Over the left track of a small demolition machine lies a side box that holds an oil cooler, its fan and slack hoses. The part wanted is the box's floor: it keeps mud and stones from the track out of the fan and helps to stiffen the chassis. Taking the machine's centre line, mid-length and the floor as datum, it fits between a hull wall at y 225 and a side plate at y 354, and between end plates at x ±607, whose lower edge is at z 320. The track's top runs at z 278 and the cooler starts at z 339. Rain and wash water can get in through the louvres in front of the cooler; the lowest opening in the walls round the box is a window in the hull wall, from z 336 up. It should bear 1 kN from a stone or a fitter's knee at mid-width. The maker needs 100 a year.

A plain rectangle of 1,214 x 129 mm fills the opening, to keep track dirt from the fan. Its only hole is a 12 mm drain at x -580, mid-width, at the far end from the fan. Without it, water would stand 10 mm deep, about 1.6 litres, before it spilled through the hull wall's window. The floor is laser-cut from S355 and welded to all four neighbours, which stiffens the side box.

I choose 6 mm. For 1 kN across the 129 mm span, with both edges welded, a strip as wide as the span sees 1,000 x 129 / 8 / 774 = 21 MPa, or 23 MPa where the drain hole narrows it to 117 mm. Strength would allow less, but thin sheet would dent under stones and pull out of shape when welded to the thick hull wall.

Its underside lies flush with the end plates' lower edge at z 320. That leaves 42 mm over the track and 13 mm under the cooler. The plate weighs 7.4 kg.

CAD program (CadQuery, mm):

```python
"""Sponson floor, the floor of the side box. The origin is the middle of its underside, which lies at x 0, y 289.5, z 320 in the machine."""

import cadquery as cq

SIDE_Y = 360
SIDE_T = 6
END_X = 615
END_T = 8
SPONSON_T = 6
HULL_Y = 225
INNER_X = END_X - END_T
DRAIN_D = 12
DRAIN_X = -580  # at the far end from the fan

result = (
    cq.Workplane("XY")
    .rect(2 * INNER_X, SIDE_Y - SIDE_T - HULL_Y)
    .extrude(SPONSON_T)
    # lets out the water that comes in through the louvres
    .cut(cq.Workplane("XY").center(DRAIN_X, 0).circle(DRAIN_D / 2).extrude(SPONSON_T))
)
```
